Each of a band saw's two wheels runs in front of a frame plate. A wall is needed round the outer side of each wheel to catch the coolant and chips that the band throws outward and down.
- Plate edge, measured inward from its outer end and up or down from the wheel's axis: (25, +234), (0, +234), (0, −160), (76, −243), then level inward. The frame tube ends at the first point.
- Band: 27 mm wide, its middle 35 mm in front of the plate.
- Drive wheel: 410 mm flange, axis 220 mm from the plate's end.
- Idler: 406 mm flange, axis 224 mm from the end; it can move 12 mm further out.
- A sheet cover stands 4.5 mm outside the plate's end at the idler.
- The band must still lift off forward.
- Wet, with chips; no load beyond splash.
- 600 a year, two to a machine.

A strip of 4 mm S235, laser-cut and bent three times, follows the plate's edge. It is welded to the plate and painted with the frame.

It is 50 mm wide. The band's front edge stands 35 + 13.5 = 48.5 mm from the plate, so the wall covers the whole band and ends 1.5 mm beyond it.

The strip lies inside the plate's outline, which keeps the 4.5 mm gap to the cover. Inside, the drive wheel's flange has 220 − 4 − 205 = 11 mm. The idler, moved fully out, still has 224 − 12 − 4 − 203 = 5 mm.

The lower leg runs in to 235 mm from the plate's end. That is 15 mm past the drive wheel's axis and 11 mm past the idler's, so the lowest point of each wheel is covered.

There are no holes and both long edges are alike. Turned over, the same piece fits the other end, and one part serves both wheels.

The model, in CadQuery:

```python
"""Wheel wall. Drawn for the right end, about that end and the wall's middle; the left one is turned over."""

import cadquery as cq

WALL = 4
PLATE_KNEE = -160
PLATE_LOW = -243
CORNER = 76
WHEEL_WALL = 50
TUBE_S0 = 234
TUBE_INSET = 25
Z = cq.Vector(0, 0, 1)


def beside(line, t):
    """The corners of a line that runs t to the left of the given one."""
    ways = [(cq.Vector(*b) - cq.Vector(*a)).normalized() for a, b in zip(line, line[1:])]
    shifts = [Z.cross(a + b) * (t / (1 + a.dot(b))) for a, b in zip([ways[0], *ways], [*ways, ways[-1]])]
    return [(u + shift.x, v + shift.y) for (u, v), shift in zip(line, shifts)]


def round_corners(body, corners, r):
    edges = [body.edges(cq.selectors.NearestToPointSelector((x, y, 0))).val() for x, y in corners]
    return body.newObject(edges).fillet(r)


# The outer edge of the plate behind a wheel, from the tube round to the bottom.
line = [
    (-TUBE_INSET, TUBE_S0),
    (0, TUBE_S0),
    (0, PLATE_KNEE),
    (-CORNER, PLATE_LOW),
    (-235, PLATE_LOW),
]
other = beside(line, -WALL)

wall = cq.Workplane("XY").polyline([*line, *other[::-1]]).close().extrude(WHEEL_WALL / 2, both=True)
wall = round_corners(wall, line[1:-1], 2 * WALL)
wall = round_corners(wall, other[1:-1], WALL)

result = wall
```
